Body of an underwater LED lamp, aimed by hand in a U-shaped bracket. 80 a year. Depth 300 m, tested at 4.5 MPa. Datum: the pivot axis, z forward.

- Bracket arms: 74.2 mm apart inside, with a 1.6 mm nylon washer, 12 mm across, on each side. M6 pivot screws reach about 11 mm into the body. The washers need flat, parallel faces.
- The body must swing within 62 mm of the pivots' centre.
- Glass: 59.9 mm across, 10 mm thick, inner face at z = 32, sealed on its edge by an O-ring of 2 mm cord.
- A bezel with an M68 × 1 thread holds the glass from the front.
- Behind the glass: reflector, LED board and thermal pad, 55 mm across, 6 mm high together with the pad free (1 mm), 5.7 mm with it pressed to 0.7. The board's plug needs a 22 mm bore behind it.
- Cable penetrator M10 × 1 at the rear, 8 mm of thread.
- Heat: 14 W, into the water.

The LEDs' 14 W must reach the sea, so the body is thick 6061-T6 right behind the pad: 68 mm outside there and 66 mm at the rear, with only the 22 mm bore through the middle. Two grooves near the rear, 3 mm wide and 2 mm deep, add wetted surface.

Nearly everything is round, so it is turned in two chuckings. A 73 mm collar at the pivots is milled to flats 71 mm apart, which with two washers fills the 74.2 mm bracket. The M6 threads are 13 mm deep and their drill stops 8.5 mm short of the bore, so the pivots can't leak.

The glass rests on a step at z = 32. Its O-ring groove is cut in the housing, since grooving toughened glass isn't possible. A recess 5.7 mm deep takes the pad, board and reflector, so the glass clamps the board to the metal.

The rear wall is 12 mm thick for the penetrator's thread and the pressure. Hard anodising protects the outside.

The model, in build123d:

```python
"""Lamp housing."""

from build123d import *

UP = (0, 0, 1)
SIDES = (-1, 1)
ON, UNDER = (Align.CENTER, Align.CENTER, Align.MIN), (Align.CENTER, Align.CENTER, Align.MAX)


def spot(x, y, z, way=UP):
    """A place on a face; its z points out of the work."""
    return Plane((x, y, z), x_dir=(0, 1, 0) if abs(way[0]) == 1 else Vector(0, 1, 0).cross(Vector(way)) if abs(way[1]) != 1 else (1, 0, 0), z_dir=way).location


def raised(spots, by):
    return [s * Pos(0, 0, by) for s in spots]


UNF, LINK_UNF, TETHER_UNF = 11.11, 12.7, 15.88  # 7/16-20, 1/2-20 and 5/8-18 UNF, the threads of wet-mate bulkhead connectors
UNC = 9.525  # 3/8-16 UNC
GLAND, END_WALL = 10, 12  # M10 x 1, the thread of cable penetrators and test plugs, and the wall that takes it
PITCH = {3: 0.5, 4: 0.7, 5: 0.8, 6: 1, UNC: 1.588, GLAND: 1, UNF: 1.27, LINK_UNF: 1.27, TETHER_UNF: 1.411, 20: 1.5}
GROOVE_W = 2.65
GROOVE_H = 1.6
LEAD = 0.5
LAMP_D, LAMP_COLLAR, LAMP_FLATS, LAMP_BACK, LAMP_THREAD = 66, 73, 71, -30, 68
COOLING_Z, COOLING_W, COOLING_DEEP = (-21, -15), 3, 2
LED_Z = 27
PAD_T = 0.7
LED_BOARD_D = 55
LAMP_WINDOW_Z = 32
LAMP_WINDOW_D = 60
LAMP_WINDOW_T = 10
LAMP_PIVOTS = [spot(0, s * LAMP_FLATS / 2, 0, (0, s, 0)) for s in SIDES]


def outline(corners, plane=Plane.XY):
    """A closed sketch through corners (u, v) or (u, v, radius)."""
    area = sum(a[0] * b[1] - a[1] * b[0] for a, b in zip(corners, corners[1:] + corners[:1]))
    with BuildSketch(plane) as sketch:
        Polygon(*[c[:2] for c in corners[::1 if area > 0 else -1]], align=None)
        for u, v, radius in (c for c in corners if len(c) > 2):
            fillet(sketch.vertices().sort_by_distance((u, v, 0))[0], radius)
    return sketch.sketch


def section(*corners):
    """Half the section of a round piece, as (radius, z)."""
    return outline(list(corners), Plane.XZ)


def drilled(spots, d, depth, above=0):
    with Locations(*raised(spots, above)):
        Cylinder(d / 2, depth + above, align=UNDER, mode=Mode.SUBTRACT)


def tapped(spots, d, depth, above=0):
    """A blind thread, with the tap drill three pitches deeper."""
    drilled(spots, d, depth, above)
    drilled(spots, round(d - PITCH[d], 1), depth + 3 * PITCH[d])


def lamp_section():
    r, thread, front = LAMP_D / 2, LAMP_THREAD / 2, LAMP_WINDOW_Z + LAMP_WINDOW_T
    bore, groove = LAMP_WINDOW_D / 2, LAMP_WINDOW_Z + (LAMP_WINDOW_T - GROOVE_W) / 2
    ribs = [corner for z in COOLING_Z for corner in ((r, z), (r - COOLING_DEEP, z), (r - COOLING_DEEP, z + COOLING_W), (r, z + COOLING_W))]
    return section((GLAND / 2, LAMP_BACK), (r, LAMP_BACK, 8), *ribs, (r, -9), (LAMP_COLLAR / 2, -9, LEAD), (LAMP_COLLAR / 2, 9, LEAD), (thread, 9), (thread, front - 15),
                   (r, front - 15), (r, front - 12), (thread, front - 12), (thread, front - 0.2), (bore + LEAD, front - 0.2), (bore, front - 1.2),
                   (bore, groove + GROOVE_W), (bore + GROOVE_H, groove + GROOVE_W), (bore + GROOVE_H, groove), (bore, groove),
                   (bore, LAMP_WINDOW_Z), (LED_BOARD_D / 2 + 0.2, LAMP_WINDOW_Z), (LED_BOARD_D / 2 + 0.2, LED_Z - PAD_T), (11, LED_Z - PAD_T),
                   (11, LAMP_BACK + END_WALL), (GLAND / 2, LAMP_BACK + END_WALL))


with BuildPart() as housing:
    revolve(lamp_section(), Axis.Z)
    with Locations(*LAMP_PIVOTS):
        Box(30, 30, 5, align=ON, mode=Mode.SUBTRACT)  # flats for the friction washers
    tapped(LAMP_PIVOTS, 6, 13)

result = housing.part
```
